- A drone's arm folds about this upright pin, which stays in the arm's fork and turns in the body's lug.
- Datum: the fork's top face; depths go down.
- Fork: 40 mm high. Its two ears, 7.9 mm thick at top and bottom, are reamed to 5.97 mm in aluminium.
- Lug between them: 22 mm high, with an 8 mm long bush at each end, bore 6.03 mm, and a friction sleeve in the middle that grips the pin.
- Load: 28 N m that tries to tip the pin in the lug, if the arm's latch slackens at full thrust in a gust.
- Motion: up to 120° by hand, several times a day.
- The pin must not work its way out in vibration, and must come out for an arm change.
- Free room: 5 mm above and below the fork.
- Rain and grit.
- 1,800 a year.

The ears' middles are 32.1 mm apart, so 28 N m puts 870 N on each. The bushes' middles lie 9 mm further in. That bends the pin with 7.9 N m, or about 370 MPa on a 6 mm shank. Soft stainless would yield or wear under the friction sleeve. I take 420 stainless, hardened to 50 HRC and passivated.

The pin is turned from bar and the shank ground after hardening to 5.99 mm. That is 0.02 mm tight in the ears and 0.04 mm free in the bushes. Under the head a relief, 0.8 mm long and 0.2 mm deep, lets the wheel run out; it lies in the upper ear, where the moment is small.

A 10 mm head, 2 mm high, stops the pin at the top. The shank is 43 mm long. A 5 mm groove, 40.1 mm below the head, takes an E-clip, so the press fit isn't alone in holding it. With the clip off, the pin presses out upward.

The model, in CadQuery:

```python
"""Hinge pin. Hardened and ground, and pressed in the fork's ears: it can carry the arm's whole bending moment, about 370 MPa at full thrust in a gust. stock: left on the shank for grinding."""

import cadquery as cq

HEAD_H = 40
PIN_D = 6
PIN_PLAY = 0.01
PIN_HEAD = 10
PIN_HEAD_H = 2
PIN_GROOVE = 5
PIN_GROOVE_W = 0.8
GRIND_RELIEF = 0.2  # under a ground diameter, at its shoulder
PIN_CLIP_Z = -HEAD_H - 0.1
PIN_END = -HEAD_H - 3


def half_section(*points):
    """A turned profile of (radius, height) points."""
    return cq.Workplane("XZ").polyline(points).close()


stock = 0

r, head, groove = (PIN_D - PIN_PLAY) / 2, PIN_HEAD / 2, PIN_GROOVE / 2  # groove for DIN 6799-5
shank, relief = r + stock, r - GRIND_RELIEF
pin = half_section(
    (0, PIN_HEAD_H), (head - 0.5, PIN_HEAD_H), (head, PIN_HEAD_H - 0.5), (head, 0),
    (relief, 0), (relief, -PIN_GROOVE_W), (shank, -PIN_GROOVE_W),
    (shank, PIN_CLIP_Z), (groove, PIN_CLIP_Z), (groove, PIN_CLIP_Z - PIN_GROOVE_W), (shank, PIN_CLIP_Z - PIN_GROOVE_W),
    (shank, PIN_END + 0.6 + stock), (r - 0.6, PIN_END), (0, PIN_END),
).revolve(360, (0, 0, 0), (0, 1, 0))

result = pin
```
